A soft lithium pouch cell, 32 x 17 x 6 mm and 6.5 g, rides on the side of a toy helicopter's pod, and this cover both carries and protects it. With x = 0 at the mast, y to the rear and z up from the pod's base, the cell is stuck inside the cover on 0.5 mm foam tape, centred at y = 0, z = 11; motor sockets reach out to x = -4.4 and the cell must be free to swell by 1.3 mm before touching them. Three frame bosses, 3.2 mm across at x = -6.7 and 3.1 mm at their ends, end at x = -8.5, at (y, z) = (-20, 3), (-20, 12.5) and (20, 10.4), for 4 mm long, 1.4 mm screws; a hard landing at about 100 g puts 6.4 N on the cell, opening must need a tool, and 100,000 covers are wanted a year.

I work outward from the sockets. From x = -4.4, 1.3 mm for swelling, 6 mm of cell, 0.5 mm of tape and a 1.2 mm wall put the outer face at x = -13.4.

The tray is 36.6 x 21.6 mm outside. It leaves about 1 mm at each end of the cell and 1 mm above and below, so its walls take side knocks before the pouch does. The rim stops at x = -6.7, and the cell stands 1 mm out of it.

The frame bosses end deep inside the cover's thickness. So three 5.4 mm bosses reach in to meet them, counterbored 3.1 mm to leave a 1.2 mm seat. The short screws then have 2.8 mm of thread, and their heads are sunk. These bosses stand mostly beyond the tray's ends, so flat ears, 1.2 mm thick, brace them to it for the 6.4 N.

The frame bosses also set the tray's length. Its last 1.8 mm passes between the front and rear ones, which leave 36.83 mm there. A tray 37 mm long outside measures 36.84 mm at its rim, so the scatter of moulding would make it bind. At 36.6 mm it measures 36.44 mm there, with 0.2 mm free at each end.

It is moulded in ABS, with 0.7° of draft on the tray.

The model, in FreeCAD:

```python
"""Cell cover."""

import FreeCAD as App
import Part
from FreeCAD import Vector
import math

CLEAR_D = 1.6
COUNTERBORE_D = 3.1
DRAFT = 1
FRONT_LOW, FRONT_HIGH, REAR = (-20, 3), (-20, 12.5), (20, 10.4)  # cross bosses for the covers (y, z)
COVER_Y = 18.3  # leaves the rim 0.2 free at each end, between the frame's bosses
COVER_FOOT = 0.2
COVER_TOP = 21.8
COVER_WALL = 1.2
COVER_MIDDLE, COVER_DRAFT = (COVER_FOOT + COVER_TOP) / 2, 0.7
CELL_RIM_X = 6.7
CELL_COVER_X = 13.4  # leaves the cell 1.3 to swell in
TAB_T = 1.2
CELL_BOSS_X, CELL_BOSS_D, EAR_Y, EAR_TOP = 8.5, 5.4, 22.9, 19
SLOPE = math.tan(math.radians(DRAFT))
X_DIR = Vector(1, 0, 0)


def rounded_rectangle(x, half_y, half_z, radius):
    """A rounded rectangle across x, centred on the cover's middle."""
    arcs = []
    for sy, sz, start in ((1, 1, 0), (-1, 1, 90), (-1, -1, 180), (1, -1, 270)):
        y, z = sy * (half_y - radius), COVER_MIDDLE + sz * (half_z - radius)
        angles = [math.radians(start + turn) for turn in (0, 45, 90)]
        points = [Vector(x, y + radius * math.cos(a), z + radius * math.sin(a)) for a in angles]
        arcs.append((Part.Arc(*points).toShape(), points[0], points[2]))
    edges = []
    for i, (arc, _, end) in enumerate(arcs):
        edges += [arc, Part.makeLine(end, arcs[(i + 1) % 4][1])]
    return Part.Wire(edges)


def cover_box(x0, x1, wall=0):
    """A cover's outline, less a wall, drafted from x0 toward x1."""
    half_y, half_z = COVER_Y - wall, (COVER_TOP - COVER_FOOT) / 2 - wall
    radius = 0.3 if wall else 0.8
    inset = abs(x1 - x0) * math.tan(math.radians(COVER_DRAFT))
    return Part.makeLoft([
        rounded_rectangle(x0, half_y, half_z, radius),
        rounded_rectangle(x1, half_y - inset, half_z - inset, radius - inset),
    ], True, True)


def make_ear(*points):
    corners = [Vector(-CELL_COVER_X, y, z) for y, z in points]
    return Part.Face(Part.makePolygon(corners + corners[:1])).extrude(X_DIR * COVER_WALL)


def make_cell_cover():
    bosses, edge, height = (FRONT_LOW, FRONT_HIGH, REAR), COVER_Y - 1, CELL_COVER_X - CELL_BOSS_X
    cover = cover_box(-CELL_COVER_X, -CELL_RIM_X)
    # ears that brace the bosses
    added = [
        make_ear((-edge, EAR_TOP), (-EAR_Y, FRONT_HIGH[1] + 1.5), (-EAR_Y, FRONT_LOW[1] - 1), (-EAR_Y + 1.5, COVER_FOOT), (-edge, COVER_FOOT)),
        make_ear((edge, EAR_TOP), (edge, 2 * REAR[1] - EAR_TOP), (EAR_Y, REAR[1] - 2), (EAR_Y, REAR[1] + 2)),
    ]
    holes = []
    for y, z in bosses:
        base = Vector(-CELL_COVER_X, y, z)
        added.append(Part.makeCone(CELL_BOSS_D / 2, CELL_BOSS_D / 2 - height * SLOPE, height, base, X_DIR))
        holes.append(Part.makeCylinder(COUNTERBORE_D / 2, height - TAB_T, base, X_DIR))
        holes.append(Part.makeCylinder(CLEAR_D / 2, height, base, X_DIR))
    cover = cover.multiFuse(added).removeSplitter()
    for hole in holes:
        cover = cover.cut(hole)
    cover = cover.cut(cover_box(-CELL_RIM_X, COVER_WALL - CELL_COVER_X, COVER_WALL + 0.05))
    return cover.removeSplitter()


result = make_cell_cover()
Part.show(result)
```
